Oil-filled case for the bevel stage of a steered drive wheel. Datum: wheel axis is x, from the tyre's middle; z is up.

- Floor at z = -115, or -103 once the tyre has worn by 12 mm. There the wheel brings 4,200 N upward and 2,870 N fore or aft, or 3,200 N on the worn tyre, all at x = 0.
- Wheel side: seal 72 × 8 mm from x = 42; bearing cup 72 × 15 mm with its back at x = 70.25.
- Crown wheel 146 mm across, x = 78 to 104, fitted from the far side.
- Cover there at x = 108: spigot 156 × 5 mm, eight M6 on a 170 mm circle, 1.5 mm O-ring.
- Upright pinion at x = 75: two 47 × 14 mm bearings between z = 82 and 125, slid in from above, over a 0.5 mm washer.
- It hangs from a flat plate at z = 125 by four M10 at x = 58 and 92, y = ±76, with 8 mm dowels at x = 75, y = ±55.
- 200 a year.

The case is a closed room with two bearing axes at right angles. Milling it from solid would waste most of the block. Grey iron cast in sand gives the shape with one pattern and one core, damps gear noise and machines well.

The body is round below, 92 mm in radius, which leaves 23 mm to the floor, and 11 mm once the tyre has worn. It rises into a broad neck, 176 mm wide. Pull at the worn tyre acts 228 mm below the top face, so width counts there: its 730 N m and the wheel's overhung load put about 3,800 N on the worst M10.

The room opens toward the cover and has 1.5° of draft, as does the outside. The wall and an inner boss carry the seal and the taper bearing in one 71.98 mm bore, close to the wheel.

The pinion's bore is 47.02 mm, so the shaft slides in with both bearings and lifts out again. The cover's 156 mm seat has a corner groove for the O-ring.

The model, in CadQuery:

```python
"""Gear case."""

import math
import cadquery as cq

SIDES = (1, -1)


def ring_of(radius, angles, x=0, y=0):
    return [(x + radius * math.cos(math.radians(a)), y + radius * math.sin(math.radians(a))) for a in angles]


def grid_of(across, along, x=0, y=0):
    return [(x + i * across / 2, y + j * along / 2) for i in SIDES for j in SIDES]


PITCH = {6: 1, 10: 1.5}
SLIP = 0.02
SEAT_PRESS = 0.02
B6204 = (20, 47, 14)  # bore, outside, width to DIN 625
SPUR_M, MOTOR_TEETH, WHEEL_TEETH = 2, 17, 58
OFFSET = SPUR_M * (MOTOR_TEETH + WHEEL_TEETH) / 2  # of the bevel pinion from the tyre's middle
CASE_X = 42
CONE_X = 52
BOSS_X = 76
COVER_X = 108
T30207 = (35, 72, 18.25, 17, 15)  # bore, outside, width, cone, cup to ISO 355
CASE_R, CASE_ROOM_R, CASE_BOSS_R, CASE_NECK, CASE_TOP, CASE_DRAFT = 92, 76, 46, 88, 125, 1.5
COVER_SEAT = 156
COVER_SPIGOT = 5
COVER_HOLES = ring_of(85, [22.5 + 45 * k for k in range(8)])
CORD_GROOVE = 2.1
NECK_SEAT, NECK_BORE, DOWEL_D = 82, 41, 8
SHIELD_T = 0.5
NECK_HOLES = grid_of(34, 152, OFFSET)
NECK_DOWELS = [(OFFSET, s * 55) for s in SIDES]
COVER_THREAD = 14
NECK_THREAD = 22
DOWEL_DEEP = 12


def turn(rows):
    """Revolves rows (diameter, z) about z."""
    return cq.Workplane("XZ").polyline([(d / 2, z) for d, z in rows]).close().revolve(360, (0, 0, 0), (0, 1, 0))


def drill_point(d):
    return d / 2 / math.tan(math.radians(59))


def blind_hole(d, depth, pilot, beyond):
    """A hole down from z = 0, drilled on past its thread or reamed length."""
    return turn([(0, 0), (0, -depth - beyond - drill_point(pilot)), (pilot, -depth - beyond), (pilot, -depth), (d, -depth), (d, 0)])


def tapped(d, depth, places):
    """Blind tapped holes at the points of a workplane."""
    tool = blind_hole(d, depth, round(d - PITCH[d] + 0.01, 1), 3 * PITCH[d]).val()
    return places.eachpoint(lambda loc: tool.moved(loc), True)


def reamed(d, depth, places):
    tool = blind_hole(d, depth, round(d - 0.2, 1), 1).val()
    return places.eachpoint(lambda loc: tool.moved(loc), True)


SEAT_30207 = T30207[1] - SEAT_PRESS  # housing bore, N7
NECK_FIT = B6204[1] + SLIP  # H7: the pinion slides in with both its bearings, and the plate on top of the case holds them down
LEAD_IN = 0.5


def case_outline(x, r, neck, top, fillet=20):
    """A round case with a straight neck, filleted where they meet."""
    a = math.acos((neck + fillet) / (r + fillet))
    cx, cy = neck + fillet, (r + fillet) * math.sin(a)
    mid = (cx - fillet * math.cos(a / 2), cy - fillet * math.sin(a / 2))
    end = (r * math.cos(a), r * math.sin(a))
    return (
        cq.Workplane("YZ", origin=(x, 0, 0))
        .moveTo(neck, top)
        .lineTo(neck, cy)
        .threePointArc(mid, end)
        .threePointArc((0, -r), (-end[0], end[1]))
        .threePointArc((-mid[0], mid[1]), (-neck, cy))
        .lineTo(-neck, top)
        .close()
        .val()
    )


CASE_TAPER = math.tan(math.radians(CASE_DRAFT))
CASE_BORES = [
    (0, CASE_X),
    (SEAT_30207 + 2 * LEAD_IN, CASE_X),
    (SEAT_30207, CASE_X + LEAD_IN),
    (SEAT_30207, CONE_X + T30207[2]),
    (T30207[1] - 10, CONE_X + T30207[2]),
    (T30207[1] - 10, BOSS_X + 4),
    (2 * CASE_ROOM_R - 4, BOSS_X + 4),
    (2 * CASE_ROOM_R - 4, COVER_X - COVER_SPIGOT - 1),
    (COVER_SEAT, COVER_X - COVER_SPIGOT - 1),
    (COVER_SEAT, COVER_X - CORD_GROOVE),
    (COVER_SEAT + 2 * CORD_GROOVE, COVER_X),
    (0, COVER_X),
]


def case_block():
    """The outside of the gear case, about the wheel's axis x; the top has 2 to 4 mm, which is cut off later."""
    insets = {x: (COVER_X - x) * CASE_TAPER for x in (CASE_X, COVER_X)}
    outlines = [case_outline(x, CASE_R - inset, CASE_NECK - inset, CASE_TOP + 4 - inset) for x, inset in insets.items()]
    return cq.Workplane(obj=cq.Solid.makeLoft(outlines, True))


def case_room():
    """The cored room of the bevel gears."""
    room = turn([
        (2 * CASE_BOSS_R, CONE_X),
        (2 * (CASE_ROOM_R - (COVER_X - CONE_X) * CASE_TAPER), CONE_X),
        (2 * CASE_ROOM_R, COVER_X),
        (0, COVER_X),
        (0, BOSS_X),
        (2 * (CASE_BOSS_R - (BOSS_X - CONE_X) * CASE_TAPER), BOSS_X),
    ])
    room = room.edges("%CIRCLE and (not >Z)").fillet(3)
    return room.rotate((0, 0, 0), (0, 1, 0), 90)


bores = turn(CASE_BORES).rotate((0, 0, 0), (0, 1, 0), 90)
above = cq.Workplane("XY", origin=(0, 0, CASE_TOP)).box(400, 400, 20, centered=(True, True, False))
case = case_block().cut(case_room()).cut(bores).cut(above)

for d, floor in ((NECK_FIT, NECK_SEAT - SHIELD_T), (NECK_BORE, CASE_ROOM_R - 8)):
    case = case.cut(cq.Workplane("XY", origin=(OFFSET, 0, floor)).circle(d / 2).extrude(CASE_TOP))
case = case.faces(">Z").edges("%CIRCLE").chamfer(LEAD_IN)  # lead-in

cover_face = cq.Workplane("YZ", origin=(COVER_X, 0, 0))
neck_face = cq.Workplane("XY", origin=(0, 0, CASE_TOP))
case = (
    case.cut(tapped(6, COVER_THREAD, cover_face.pushPoints(COVER_HOLES)))
    .cut(tapped(10, NECK_THREAD, neck_face.pushPoints(NECK_HOLES)))
    .cut(reamed(DOWEL_D - SEAT_PRESS, DOWEL_DEEP, neck_face.pushPoints(NECK_DOWELS)))
)

result = case
```
